A flanged phosphor bronze bush guides the drive screw of a vacuum positioner and passes through a steel post 8 mm thick and 12 mm high; this part goes on the bush from the front and draws its flange against the back of the post. From the post's front face the barrel stands out 6 mm through a 9.6 mm bore, with a 9.525 mm (3/8-40) thread, and neighbours leave a radius of 7.5 mm free round its axis. The screw's thrust of 30 N pushes the bush backwards out of the post, and up to 54 N mm tries to turn it; for service the part must come off with a spanner and pass over an 8.6 mm collar on the screw, and 600 are needed a year.

Thrust tries to push the bush out backwards, and only this nut stops it. The load is light: 30 N over half the thread's cylinder, π x 8.8 x 4.5/2 = 62 mm², is 0.5 MPa. At 4.5 mm long the nut has seven turns of thread and leaves 1.5 mm of the barrel showing.

It is turned from 14 mm round, and four flats are milled 12.7 mm apart for a half-inch spanner. A full square of that size would reach 9 mm from the axis and exceed the 7.5 mm radius; the round corners stop at 7 mm. At the flats the nut still extends 1.55 mm beyond the edge of the post's bore. The outer corners have a 0.6 mm chamfer.

The 3/8-40 thread is about 8.8 mm across its crests, so the nut slips over the 8.6 mm collar. Phosphor bronze expands with the bush, and brass would give off zinc in vacuum.

The model, in CadQuery:

```python
"""Nut."""

import cadquery as cq

BARREL_D = 9.525
NUT_D, NUT_FLATS, NUT_T = 14, 12.7, 4.5
TIP_CHAMFER = 0.6

nut = (
    cq.Workplane("XY")
    .circle(NUT_D / 2)
    .extrude(NUT_T)
    .faces(">Z")
    .edges()
    .chamfer(TIP_CHAMFER)
    .intersect(
        cq.Workplane("XY").box(NUT_FLATS, NUT_FLATS, NUT_T, centered=(True, True, False))
    )
    .faces(">Z")
    .workplane(origin=(0, 0, NUT_T))
    .hole(BARREL_D)
)

result = nut
```
